We need the housing for a chain drive on a swinging arm; 150 a year. Datum is the drive shaft's axis on the arm hub's end face. The sprocket shaft lies 190.2 mm along, to the left as seen from the cover.

- Each shaft runs in a 47 mm bearing, 12 wide, which starts 2 mm below the datum face. Chain-wheel steps of 38 mm press on the inner rings from outside.
- The hub has eight M5 threads on a 60 circle, the first 22.5 degrees off the shaft line, and two 6 mm dowels at ±29.5 on the line.
- The chain's middle plane is 24.5 mm out. It reaches 38.5 mm round each shaft. The upper run can rise to 56 mm above the line as a 6 mm rail pushes it up. The rail, centred in that plane, clamps with two M6 at 95 and 117 mm.
- A cover with a foam seal takes four M8, 60 × 28 about 106 mm.

Chain pull peaks at 2.7 kN. Mud outside, grease inside.

Two bearing seats must keep their distance under 2.7 kN, inside a sealed box. I mill it from 6061 plate in two set-ups; a casting pattern would hardly pay at 150 a year.

The floor is 14 mm thick: 10 mm of bearing seat, then a 4 mm lip with a 41 mm bore that passes the 38 mm step. If the floor alone took the chain's offset pull, 2700 × 17.5 / (69 × 14² / 6) + 2700 / (69 × 14) gives 24 MPa beside the sprocket's seat.

The box is 312.5 × 116 × 35 mm with 6 mm walls. It sits 5.5 mm above the shaft line, so the cavity reaches 57.5 mm up, for the lifted upper run, and 46.5 mm down.

Two posts take the cover's screws and guide the rail between them. A pad whose top lies 21.5 mm out from the datum face sets the rail in the chain's plane. On top of the wall, a rebate 4 mm wide and 2 mm deep holds the seal behind a 2 mm lip. The dowel holes are reamed together with the hub.

The model, in CadQuery:

```python
"""Right chain case: z points out from the hub's end face, and y down."""

import math
import cadquery as cq


def polar(centre, radius, degrees):
    return (centre[0] + radius * math.cos(math.radians(degrees)), centre[1] + radius * math.sin(math.radians(degrees)))


def shifted(point, dx, dz):
    return (point[0] + dx, point[1] + dz)


def corners_of(middle, length, width):
    return [shifted(middle, x * length / 2, y * width / 2) for x in (-1, 1) for y in (-1, 1)]


CHAIN_PITCH = 12.7
ARM_PITCHES = 15
ARM_LENGTH = ARM_PITCHES * CHAIN_PITCH - 0.3  # a new chain goes on slack
PRESS = 0.02
CASE_LANE = 62
CASE_H = 35
CASE_W = 116
CASE_WALL = 6
CASE_LIP = 2
CASE_CENTRE, CASE_SPAN = (106, 5.5), 196.5
COVER_SCREWS_X, COVER_SCREWS = CASE_CENTRE[0], (60, 28)
CASE_FLOOR, SEAT_DEPTH, LIP_D, HUB_PCD, HUB_SCREWS = 14, 10, 41, 60, 8
HUB_DOWELS = [(x * 29.5, 0) for x in (-1, 1)]
HUB_DOWEL_D = 6
CHAIN_LANE = 86.5
GUIDE_RAIL_T = 6
RAIL_SCREWS = 22
BEARINGS = {"6001": (12, 28, 8, 17.1), "6002": (15, 32, 9, 20.4), "6005": (25, 47, 12, 32)}  # ISO 15: bore, outside, width, inner ring
GASKET_GAP = 2
PITCH = {3: 0.5, 4: 0.7, 5: 0.8, 6: 1, 8: 1.25, 10: 1.5, 12: 1.75}
TAP_DRILL = {3: 2.5, 4: 3.3, 5: 4.2, 6: 5, 8: 6.8, 10: 8.5}
CLEAR = {3: 3.2, 4: 4.5, 5: 5.5, 6: 6.6, 8: 9, 10: 11}
TAPPED = {5: 13, 6: 14, 8: 16, 10: 23}  # depth of full thread


def drilled_depth(size):
    return TAPPED[size] + 3 * PITCH[size]


def blind_holes(places, top, d, length, drill, depth):
    """Tapped or reamed holes below the places, with the drilled hole under each and the drill's point."""
    core = drill / 2
    hole = (
        cq.Workplane("XZ")
        .polyline([(0, 0), (d / 2, 0), (d / 2, -length), (core, -length), (core, -depth), (0, -depth - core / math.tan(math.radians(59)))])
        .close()
        .revolve(360, (0, 0), (0, 1))
        .val()
    )
    return cq.Workplane(origin=(0, 0, top)).pushPoints(places).eachpoint(lambda loc: hole.moved(loc))


def tapped_holes(places, top, size):
    return blind_holes(places, top, size, TAPPED[size], TAP_DRILL[size], drilled_depth(size))


HUB_HOLES = [polar((0, 0), HUB_PCD / 2, (k + 0.5) * 360 / HUB_SCREWS) for k in range(HUB_SCREWS)]
POST_W, HUB_COUNTERBORE = 16, (9.5, 5)
PAD_H = CHAIN_LANE - GUIDE_RAIL_T / 2 - CASE_LANE
COVER_HOLES, RAIL_HOLES = corners_of((COVER_SCREWS_X, 0), *COVER_SCREWS), [(COVER_SCREWS_X + x * RAIL_SCREWS / 2, 0) for x in (-1, 1)]


def case_body(inset=0, floor=0):
    """The case's outline, from the floor up to the rim."""
    width = CASE_W - 2 * inset
    return cq.Workplane(origin=(*CASE_CENTRE, floor)).slot2D(CASE_SPAN + width, width).extrude(CASE_H - floor)


def case_posts():
    """They take the cover's screws, and guide the chain rail between them."""
    return (
        cq.Workplane(origin=(COVER_SCREWS_X, 0, PAD_H))
        .rarray(COVER_SCREWS[0], 1, 2, 1)
        .slot2D(COVER_SCREWS[1] + POST_W, POST_W, 90)
        .extrude(CASE_H - PAD_H)
    )


def case_pad():
    return (
        cq.Workplane(origin=(COVER_SCREWS_X, 0, CASE_FLOOR))
        .rect(COVER_SCREWS[0] + POST_W, COVER_SCREWS[1] + POST_W)
        .extrude(PAD_H - CASE_FLOOR)
        .edges("|Z")
        .fillet(POST_W / 2)
    )


def make_left_chain_case():
    """x runs from the drive shaft to the sprocket shaft."""
    shafts = [(0, 0), (ARM_LENGTH, 0)]
    case = (
        case_body()
        .cut(case_body(CASE_LIP, CASE_H - GASKET_GAP))  # gasket rebate
        .cut(case_body(CASE_WALL, CASE_FLOOR))  # room for rail and chain
        .union(case_pad())
        .union(case_posts())
    )
    # bearing seats
    case = case.cut(cq.Workplane().pushPoints(shafts).circle((BEARINGS["6005"][1] - PRESS) / 2).extrude(SEAT_DEPTH))
    case = case.cut(cq.Workplane().pushPoints(shafts).circle(LIP_D / 2).extrude(CASE_FLOOR))
    case = (
        case.copyWorkplane(cq.Workplane(origin=(0, 0, CASE_FLOOR)))
        .pushPoints(HUB_HOLES)
        .cboreHole(CLEAR[5], *HUB_COUNTERBORE)
        .pushPoints(HUB_DOWELS)
        .hole(HUB_DOWEL_D)
    )
    for places, top, size in ((COVER_HOLES, CASE_H, 8), (RAIL_HOLES, PAD_H, 6)):
        case = case.cut(tapped_holes(places, top, size))
    return case


result = make_left_chain_case().mirror("XZ")
```
